Each side of a linen cart needs a front leg that joins its low tube to the rack. With y rearward and z up from the floor, the low tube is 32 mm in diameter, runs along y at z = 160 mm, and ends at y = −296. The rack's front bolt is at y = −299, above a plug that fits a 28 mm bore and is seated at z = 532. A crossrail is welded to the leg near z = 463. A safety scanner sweeps at z = 200, and in the leg's plane everything ahead of y = −64 must stay open. The leg carries about 300 N from the loaded rack. Indoors, washed down at times; 400 a year, the same for both sides.

A straight front leg would stand in the scanner's view. I therefore start the leg at y = 57 on the low tube, well behind the field. It rises upright to about z = 270, leans forward at 27° above the horizontal, and turns upright again at y = −299.

As a cantilever the foot sees 300 N × 356 mm = 107 Nm. A 32 × 2 mm S235 tube has a section modulus of 1,331 mm³, which gives 80 MPa; the crossrail relieves it further. The tube's 28 mm bore also takes the plug.

Both bends have a 48 mm radius, 1.5 times the diameter, and lie in one plane, so one piece serves left and right. The top keeps about 51 mm of straight tube for the plug. The foot is notched to sit on the low tube for welding.

The part in CadQuery (millimetres):

```python
"""Cart strut."""

from math import cos, radians, sin, tan
import cadquery as cq

CART_TUBE = (32, 2)
LOW_Z = 160
COPE = 7
STRUT_Y = 57
STRUT_KNEE = 270
STRUT_ANGLE = 27
STRUT_BEND = 48
FRONT_POST_Y = -299
POST_END, PLUG_HEAD = 535, 3

STRUT_TOP_KNEE = STRUT_KNEE + (STRUT_Y - FRONT_POST_Y) * tan(radians(STRUT_ANGLE))

# each bend starts and ends this far from its knee
setback = STRUT_BEND * tan(radians(90 - STRUT_ANGLE) / 2)
dy = setback * cos(radians(STRUT_ANGLE))
dz = setback * sin(radians(STRUT_ANGLE))

strut_path = (
    cq.Workplane("YZ")
    .moveTo(STRUT_Y, LOW_Z + COPE)
    .lineTo(STRUT_Y, STRUT_KNEE - setback)
    .tangentArcPoint((STRUT_Y - dy, STRUT_KNEE + dz), relative=False)
    .lineTo(FRONT_POST_Y + dy, STRUT_TOP_KNEE - dz)
    .tangentArcPoint((FRONT_POST_Y, STRUT_TOP_KNEE + setback), relative=False)
    .lineTo(FRONT_POST_Y, POST_END - PLUG_HEAD)
)

strut = (
    cq.Workplane("XY", origin=(0, STRUT_Y, LOW_Z + COPE))
    .circle(CART_TUBE[0] / 2)
    .circle(CART_TUBE[0] / 2 - CART_TUBE[1])
    .sweep(strut_path)
)

# notched to sit on the low tube
notch = (
    cq.Workplane("XZ", origin=(0, STRUT_Y + 20, LOW_Z))
    .circle(CART_TUBE[0] / 2)
    .extrude(40)
)

result = strut.cut(notch)
```
